- A fixed stop that ends a robot arm's swing both ways. Datum: the joint's axis and the top of the aluminium plate that the block stands on.
- The arm carries a round post, Ø25, centred at radius 85. At zero it stands at −x; it must touch the block after 136.1° either way.
- The post reaches from 34 mm down to 3 mm above the plate.
- A reducer ring of Ø142 turns on the axis from 13.5 mm above the plate.
- The arm's underside passes at 34 mm. Its end plate, 76 mm from the axis at +x, has a notch by which fitters set zero.
- Load: a stalled drive, 216 N m, so about 2.6 kN at the post.
- Dry hall; 150 needed a year.

Touching at 136.1° puts the post's centre 43.9° from +x. Its own radius takes 8.5° of that, so the end faces lie at ±35.4°. They are radial, and the post meets them square.

The block is a ring sector from R73 to R94, 2 mm clear of the turning ring. At 18 mm high it overlaps the post by 15 mm and leaves room for screw heads under the arm.

The push acts at one end, so it also twists the block. Two 8 mm hardened dowels, 29 mm apart, take it: about 2.5 kN on the worse one, or 50 MPa in shear. Both holes are round and placed within 0.015 mm, since a slot would leave the push along it to one dowel alone. Two M6 screws only hold the block down.

It is milled from C45 flat bar and zinc plated. A V-groove 0.5 mm deep on top faces the arm's notch at zero.

The part in CadQuery (millimetres):

```python
"""Shoulder stop block."""

import math
import cadquery as cq

CLEARANCE = {2.5: 2.9, 3: 3.4, 4: 4.5, 5: 5.5, 6: 6.6, 8: 9}
ZERO_MARK = 0.5  # depth of the V-shaped marks that stand in line when an axis is at zero


def polar(radius, angle):
    return radius * math.cos(math.radians(angle)), radius * math.sin(math.radians(angle))


SHOULDER_RANGE = 136
POST_D, STOP_GAP = 25, 0.1  # each stop post is a soft sleeve on a steel core, and meets its block so many degrees past the joint's range
SHOULDER_POST_RADIUS = 85
STOP_H, STOP_R = 18, 1.5
DOWEL_D, DOWEL_LENGTH, DOWEL_TIGHT = 8, 20, 7.98  # two hardened dowels, pressed into each block, share the blow, so both holes are round and closely placed


def stop_angle(post_radius, reach):
    """From a block's middle to each of its two radial faces."""
    return round(180 - reach - STOP_GAP - math.degrees(math.asin(POST_D / 2 / post_radius)), 1)


def on_arc(radius, angle):
    return [polar(radius, side * angle) for side in (-1, 1)]


INNER, OUTER = 73, 94
ANGLE = stop_angle(SHOULDER_POST_RADIUS, SHOULDER_RANGE)
SCREW = 6
SCREWS = on_arc(83.5, 26)
DOWELS = on_arc(83.5, 10)

block = (
    cq.Workplane("XY")
    .moveTo(*polar(INNER, -ANGLE))
    .lineTo(*polar(OUTER, -ANGLE))
    .threePointArc((OUTER, 0), polar(OUTER, ANGLE))
    .lineTo(*polar(INNER, ANGLE))
    .threePointArc((INNER, 0), polar(INNER, -ANGLE))
    .close()
    .extrude(STOP_H)
    .edges("|Z")
    .fillet(STOP_R)
    .faces(">Z")
    .workplane(origin=(0, 0, STOP_H))
    .pushPoints(SCREWS)
    .hole(CLEARANCE[SCREW])
)

# stepped dowel holes with a drill point, from below
tight_depth = DOWEL_LENGTH / 2
drill_d, drill_depth = DOWEL_D - 0.2, DOWEL_LENGTH / 2 + 2
dowel_hole = (
    cq.Workplane("XZ")
    .polyline([
        (0, 0),
        (DOWEL_TIGHT / 2, 0),
        (DOWEL_TIGHT / 2, tight_depth),
        (drill_d / 2, tight_depth),
        (drill_d / 2, drill_depth),
        (0, drill_depth + 0.3 * drill_d),
    ])
    .close()
    .revolve(360, (0, 0), (0, 1))
)
for x, y in DOWELS:
    block = block.cut(dowel_hole.translate((x, y, 0)))

# a V-groove along +x, in the top face
zero_mark = (
    cq.Workplane("YZ")
    .polyline([(-ZERO_MARK, STOP_H), (0, STOP_H - ZERO_MARK), (ZERO_MARK, STOP_H)])
    .close()
    .extrude(2 * OUTER)
)

result = block.cut(zero_mark)
```
